A pneumatic vane actuator needs the rear half of its pressure chamber, which also brings in the air. Distances run rearward from the joint.

- Front half: a 45.96 mm spigot enters, with its sealing face at 1.5 mm.
- Chamber: 35.6 mm bore, floor at 13.8 with an R2 corner; 16.2 mm neck to 17.0.
- Bearing, 16 mm across, from 17 to 21 mm, fitted from the chamber; up to about 560 N. It carries an 8 mm shaft, which runs on out of the rear.
- Rear end face at 22 mm, with a 16 h9 pilot 2 mm high.
- On a 43 mm circle: three M5 screws with 7 mm heads, seated at 16.5 mm. Between them, three stop-ring lugs, one on the port side, 7.4 mm wide and 5.2 long, each held by an M5 screw reaching in to 6 mm.
- A barrier's 6.4 mm pin enters the floor by 2.2 mm, 12.3 mm from the axis on the port side.
- Two M5 ports, 14 mm apart at 8 mm, each feeding its own side of the barrier, which is 10.6 mm wide near the bore.
- 1.0 MPa; 20,000 a year.

Because the 4 mm bearing sits behind the neck, the floor is 8.2 mm thick. In a die casting that is a heavy lump, so six pockets, 4 mm deep, core it out from the rear. I use A380, turn the bore and seats, and drill and tap the rest.

Six equal notches, 8 mm wide and 5.5 deep, serve both needs: three sink the screw heads and three take the lugs. The lugs' threads are 12 mm deep; the one on the port side passes 2 mm from each port thread.

The ports enter a flat pad 25.1 mm from the axis. Each has 5 mm of thread and ends in a 1.2 mm throttle hole that breaks into the bore 7 mm off centre, clear of the barrier's 5.3 mm half-width. The 46 mm recess gives the spigot 0.04 mm of play. The pin's pocket is 2.4 mm deep, so the pin doesn't bottom.

The model, in CadQuery:

```python
"""Rear body.

z runs rearward from the front half's front face, so that the joint lies at z = 18; the ports look toward -y.
"""

from math import cos, radians, sin, tan
import cadquery as cq

BODY_D, BODY_L, JOINT_Z = 50, 40, 18
SKIN_DRAFT = 0.7
CORE_DRAFT = 2
EDGE_R, SEAM, LEAD_IN = 0.6, 0.25, 0.3
CAST_STOCK, CAST_R = 0.5, 0.8
BOSS_D = 16
BOSS_PLAY = 0.02
REAR_BOSS_H = 2
BOLT_CIRCLE = 43
SCREW_ANGLE, LUG_ANGLE = 90, 30  # the first of three body screws, and of three lug threads
NOTCH_W, NOTCH_DEPTH = 8, 5.5
SEAT_Z = BODY_L - NOTCH_DEPTH
M5 = 5
M5_CORE = 4.2
M5_CLOSE = 5.2
REAR_THREAD_L = 12
CORING_R, CORING_W, CORING_ANGLE, CORING_DEPTH = 13.3, 5.4, 46, 4
PAD_W = 23
PAD_Y = 25.1
PAD_FLANK = 15
PORT_PITCH, PORT_Z = 14, 26  # ports M5 x 0.8
PORT_THREAD_L, PORT_DRILL_L, THROTTLE_D = 5, 6.6, 1.2
BORE_D, BORE_L, BORE_CORNER_R = 35.6, 27.6, 2
NECK_D, NECK_L = 16.2, 3.2
MOUTH_L, MOUTH_ANGLE = 0.3, 10  # vane and barrier have rubber seals, whose round corners lead them in; at 0.05 mm this is far shallower than their 0.2 mm squeeze, so that they fill it
SPIGOT_D = 46
SPIGOT_L = 1.5
RIM_GAP = 0.1
RIM_Z = JOINT_Z + RIM_GAP / 2
LAND_Z = JOINT_Z + SPIGOT_L
FLOOR = BORE_L / 2  # this and the next are measured from the joint
NECK_END = FLOOR + NECK_L
BEARING_D = 16  # the open 688A (ISO 618/8), with a static rating of 710 N
BEARING_W = 4
BEARING_PRESS = 0.01  # a light press; the shaft's shoulder keeps the bearing in
RELIEF_D, RELIEF_L, EXIT_D = 11.5, 0.3, 9
PIN_D = 6.5
PIN_R = 12.3
PIN_POCKET_DEPTH = 2.4


def lean(length, angle):
    """How far a face with this draft leans over this length."""
    return length * tan(radians(angle))


def polar(r, angle):
    return r * cos(radians(angle)), r * sin(radians(angle))


def bolt_holes(first, count=3):
    return [polar(BOLT_CIRCLE / 2, first + 360 / count * k) for k in range(count)]


def body_r(z):
    return BODY_D / 2 - lean(abs(z - JOINT_Z), SKIN_DRAFT)


def level(z):
    return cq.Workplane("XY", origin=(0, 0, z))


def port_pad(start, end, face_y):
    """The port pad as cast, with sloping flanks, drafted away from the joint."""
    flank = [(PAD_W / 2 + lean(PAD_Y - y, PAD_FLANK), -y) for y in (face_y, BORE_D / 2 + 2)]
    return (
        level(start)
        .polyline([*flank, *[(-x, y) for x, y in flank[::-1]]])
        .close()
        .extrude(end - start, taper=SKIN_DRAFT)
        .cut(cq.Workplane("XY").circle((SPIGOT_D + BODY_D) / 4).extrude(BODY_L))
    )


def seam_edge():
    """The broken edge at the joint line, as (r, z)."""
    z = RIM_Z + SEAM
    return [(body_r(z), z), (BODY_D / 2 - SEAM, RIM_Z)]


def chamber():
    """Mouth, bore, floor, neck and bearing seat, as (r, z)."""
    seat_r, seat = (BEARING_D - BEARING_PRESS) / 2, NECK_END + BEARING_W
    steps = [
        (BORE_D / 2 + lean(MOUTH_L, MOUTH_ANGLE), SPIGOT_L),
        (BORE_D / 2, SPIGOT_L + MOUTH_L),
        (BORE_D / 2, FLOOR),
        (NECK_D / 2 + lean(LEAD_IN, MOUTH_ANGLE), FLOOR),
        (NECK_D / 2, FLOOR + LEAD_IN),
        (NECK_D / 2, NECK_END),
        (seat_r, NECK_END + LEAD_IN),
        (seat_r, seat),
        (RELIEF_D / 2, seat),
        (RELIEF_D / 2, seat + RELIEF_L),
        (EXIT_D / 2, seat + RELIEF_L),
    ]
    return [(r, JOINT_Z + depth) for r, depth in steps]


def end_face(z, boss_h):
    """Pilot boss and end face, as (r, z)."""
    r, top = (BOSS_D - BOSS_PLAY) / 2, z + boss_h
    return [(EXIT_D / 2, top), (r - LEAD_IN, top), (r, top - LEAD_IN), (r, z), (body_r(z), z)]


def spigot_recess():
    """The rear half's centring recess, as (r, z)."""
    return [(SPIGOT_D / 2 + LEAD_IN, RIM_Z), (SPIGOT_D / 2, RIM_Z + LEAD_IN), (SPIGOT_D / 2, LAND_Z)]


def rear_recesses():
    """The rear half's six notches, and the pockets that core out its thick floor."""
    inner, outer, half = CORING_R - CORING_W / 2, CORING_R + CORING_W / 2, CORING_ANGLE / 2
    sector = (
        cq.Workplane("XY")
        .moveTo(*polar(inner, -half))
        .lineTo(*polar(outer, -half))
        .threePointArc((outer, 0), polar(outer, half))
        .lineTo(*polar(inner, half))
        .threePointArc((inner, 0), polar(inner, -half))
        .wire()
        .val()
    )
    pocket = (
        level(BODY_L - CORING_DEPTH)
        .placeSketch(cq.Sketch().face(sector).vertices().fillet(1.5).reset())
        .extrude(CORING_DEPTH + 1, taper=-5)
        .faces("<Z")
        .edges()
        .fillet(CAST_R)
    )
    # U shapes that open outward from the bolt circle
    recesses = (
        level(SEAT_Z)
        .polarArray(BOLT_CIRCLE / 2 + NOTCH_W / 2, LUG_ANGLE, 360, 6)
        .slot2D(2 * NOTCH_W, NOTCH_W)
        .extrude(NOTCH_DEPTH + 1, taper=-CORE_DRAFT)
    )
    for angle in range(0, 360, 60):
        recesses = recesses.union(pocket.rotate((0, 0, 0), (0, 0, 1), angle))
    return recesses


pad = (
    port_pad(RIM_Z, SEAT_Z, PAD_Y + CAST_STOCK)
    .cut(cq.Workplane("XZ", origin=(0, -PAD_Y, 0)).rect(2 * BODY_D, 4 * BODY_L).extrude(BODY_D))
    .faces("<Z")
    .edges("%LINE")
    .chamfer(SEAM)
)

corners = [*end_face(BODY_L, REAR_BOSS_H), *seam_edge(), *spigot_recess(), *chamber()]
profile = (
    cq.Sketch()
    .polygon([*corners, corners[0]])
    .vertices(cq.selectors.NearestToPointSelector((body_r(BODY_L), BODY_L, 0)))
    .fillet(EDGE_R)
    .reset()
    .vertices(cq.selectors.NearestToPointSelector((BORE_D / 2, JOINT_Z + FLOOR, 0)))
    .fillet(BORE_CORNER_R)
    .reset()
)

body = (
    cq.Workplane("XZ")
    .placeSketch(profile)
    .revolve(360, (0, 0, 0), (0, 1, 0))
    .union(pad)
    .cut(rear_recesses())
    .cut(cq.Workplane("XY").pushPoints(bolt_holes(SCREW_ANGLE)).circle(M5_CLOSE / 2).extrude(BODY_L))
    .cut(cq.Workplane("XY").pushPoints(bolt_holes(LUG_ANGLE)).circle(M5_CORE / 2).extrude(BODY_L))
    .cut(level(SEAT_Z - REAR_THREAD_L).pushPoints(bolt_holes(LUG_ANGLE)).circle(M5 / 2).extrude(REAR_THREAD_L))
    .cut(level(JOINT_Z + FLOOR).center(0, -PIN_R).circle(PIN_D / 2).extrude(PIN_POCKET_DEPTH, both=True))
)

# Each port ends in a throttle hole that opens beside the barrier.
point, through = PORT_DRILL_L + lean((M5_CORE - THROTTLE_D) / 2, 20), PAD_Y - BORE_D / 2 + 3
for x in (-PORT_PITCH / 2, PORT_PITCH / 2):
    port = (
        cq.Workplane("XY", origin=(x, -PAD_Y, PORT_Z))
        .polyline([
            (0, 0), (M5 / 2, 0), (M5 / 2, PORT_THREAD_L), (M5_CORE / 2, PORT_THREAD_L), (M5_CORE / 2, PORT_DRILL_L),
            (THROTTLE_D / 2, point), (THROTTLE_D / 2, through), (0, through),
        ])
        .close()
        .revolve(360, (0, 0, 0), (0, 1, 0))
    )
    body = body.cut(port)

result = body
```
